A robot that sprays windows carries water in a small ABS tub under its deck. This part closes the tub for good and brings the filler up to the deck. Origin: the centre of the tub's rim; x points to the spray side, z up; in mm.

- Tub: 34 × 56 outside, corners R4, wall 1.5.
- Deck: from z = 4.3 to 6.3, with a window 22 × 40, R4, centred at y = 25.5.
- Foam gasket, 3.5 thick and 29.6 × 47.6 outside, seals round the window from below.
- Soft cap: needs a hole 10 × 8, R2.5, at (2.4, 19.5) and one 2 across at (2.4, 9.4), both through 1.5.
- Felt wick: its rear end at x = −10.6, 7 wide, 5 thick, centred at z = −8.7. It must be kept pressed toward +x.
- Air must replace sprayed water, through an 8 mm membrane patch.
- No leaks at any tilt.
- 20,000 a year.

A permanent, leak-free seam between two ABS parts suggests an ultrasonic weld, so the lid is moulded in ABS too. A 0.3 mm ridge runs along the middle of the tub's rim and melts into it. A lip inside the rim locates the lid first.

The window reaches well past the tub's end, so the 1.5 mm plate extends under it as a ledge for the gasket. The foam is squeezed by 0.7 to 1 mm against the deck. A raised pad fills the window with 0.4 mm of room and ends about 1 mm below the deck's surface. It is cored from beneath on both sides of the seam, which keeps its side walls at about 1.6 mm and leaves 1.5 mm where the cap plugs in. Over the seam itself a web of 3 mm remains, and the pad's top may sink a little there.

A post reaches down behind the wick and pushes it forward by about 0.2 mm. Its pointed end slips in as the lid is lowered. A 1.5 mm hole under the membrane patch lets air in.

The part in CadQuery (millimetres):

```python
"""Right tank lid. x and y start at the tub's centre, as in the brief, but z = 0 is the glass: the tub's rim is at z = 30.7."""

import math
import cadquery as cq

WALL, THIN, RIB = 2, 1.6, 1.2  # large shells, small shells, ribs
DRAFT, FINE_DRAFT = 1, 0.6  # outer walls; ribs, bosses and bores
WELD_RIDGE = 0.3  # energy director of an ultrasonic weld, drawn before it melts
WINDOW_W, WINDOW_L, WINDOW_R, WINDOW_Y = 22, 40, 4, 80.5
PORT_Z = 22
TANK_Y = 55
CAP_OFFSET = 2.4
TANK_W = 34
TANK_L = 56
TANK_R = 4
TANK_TOP = 30.7
TANK_WALL = 1.5
WICK_T = 5
WICK_SLIDE = 4.6
WICK_SQUEEZE = 0.3
BREATHER_Y = -10
BREATHER_D = 1.5
PAD_Z = 36
TETHER_Y = 64.4
FILLER_Y, FILLER, TETHER_D = 74.5, (10, 8, 2.5), 2
LEDGE = 3.8
TANK_LID_Z = TANK_TOP + WELD_RIDGE


def lean(height, draft=FINE_DRAFT):
    return abs(height) * math.tan(math.radians(draft))


def rounded(w, l, r=0):
    outline = cq.Sketch().rect(w, l)
    return outline.vertices().fillet(r) if r else outline


def block(w, l, root, tip, r=0, draft=FINE_DRAFT, x=0, y=0):
    """A drafted rib, pad or pocket along z: w by l at its root."""
    plane = cq.Plane((x, y, root), (1, 0, 0), (0, 0, 1 if tip > root else -1))
    return cq.Workplane(plane).placeSketch(rounded(w, l, r)).extrude(abs(tip - root), taper=draft)


PAD_Y, WICK_BACK = WINDOW_Y - TANK_Y, WICK_SLIDE - (TANK_W / 2 - TANK_WALL - 0.3)
side = 1

top = TANK_LID_Z + TANK_WALL
inner_w, inner_l = TANK_W - 2 * TANK_WALL - 0.3, TANK_L - 2 * TANK_WALL - 0.3

# the energy director, on the middle of the tub's rim
outer, inner = WELD_RIDGE - TANK_WALL / 2, -TANK_WALL / 2 - 0.1
ridge = block(TANK_W + 2 * outer, TANK_L + 2 * outer, TANK_LID_Z, TANK_TOP, TANK_R + outer, 30).cut(
    block(TANK_W + 2 * inner, TANK_L + 2 * inner, TANK_TOP, TANK_LID_Z, TANK_R + inner, 30)
)

plate = (
    cq.Workplane("XY", origin=(0, 0, TANK_LID_Z))
    .placeSketch(rounded(TANK_W, TANK_L, TANK_R))
    .extrude(TANK_WALL)
)
window_plate = (
    cq.Workplane("XY", origin=(0, PAD_Y, TANK_LID_Z))
    .placeSketch(rounded(WINDOW_W + 2 * LEDGE, WINDOW_L + 2 * LEDGE, WINDOW_R + LEDGE))
    .extrude(TANK_WALL)
)

# a lip that locates the weld
lip = block(inner_w, inner_l, TANK_LID_Z, TANK_LID_Z - 1.5, TANK_R - TANK_WALL).cut(
    block(inner_w - 2 * RIB, inner_l - 2 * RIB, TANK_LID_Z - 1.5, TANK_LID_Z, 1.2)
)
lid = plate.union(window_plate).union(ridge).union(lip)

# a pointed post comes down behind the wick, and keeps it pressed toward +x
face, low = -WICK_BACK - WICK_SQUEEZE, PORT_Z - WICK_T / 2
length = inner_w / 2 - 0.5 - face
post_x = -side * (face + length / 2)
lean_in = 2 * lean(TANK_LID_Z - low)
lid = lid.union(block(length, THIN + 0.2, TANK_LID_Z, low, x=post_x))
lid = lid.union(block(length - lean_in, THIN + 0.2 - lean_in, low, low - 1.2, draft=20, x=post_x))

lid = lid.union(block(WINDOW_W - 0.8, WINDOW_L - 0.8, top, PAD_Z, WINDOW_R - 0.4, DRAFT, y=PAD_Y))
near, far = PAD_Y - WINDOW_L / 2 + WALL, PAD_Y + WINDOW_L / 2 - WALL
for y0, y1 in ((near, inner_l / 2 - RIB - 0.2), (TANK_L / 2, far)):  # cored on both sides of the seam
    lid = lid.cut(
        block(WINDOW_W - 2 * WALL, y1 - y0, TANK_LID_Z, PAD_Z - TANK_WALL, 2, DRAFT, y=(y0 + y1) / 2)
    )

# the filler, and the hole for the cap's tether
lid = lid.cut(
    cq.Workplane("XY", origin=(side * CAP_OFFSET, FILLER_Y - TANK_Y, PAD_Z))
    .placeSketch(rounded(*FILLER))
    .extrude(-TANK_WALL)
)
lid = lid.cut(
    cq.Workplane("XY", origin=(side * CAP_OFFSET, TETHER_Y - TANK_Y, PAD_Z))
    .circle(TETHER_D / 2)
    .extrude(-TANK_WALL)
)

# air takes the place of the water that is sprayed
lid = lid.cut(
    cq.Workplane("XY", origin=(0, BREATHER_Y, TANK_LID_Z)).circle(BREATHER_D / 2).extrude(TANK_WALL)
)

result = lid
```
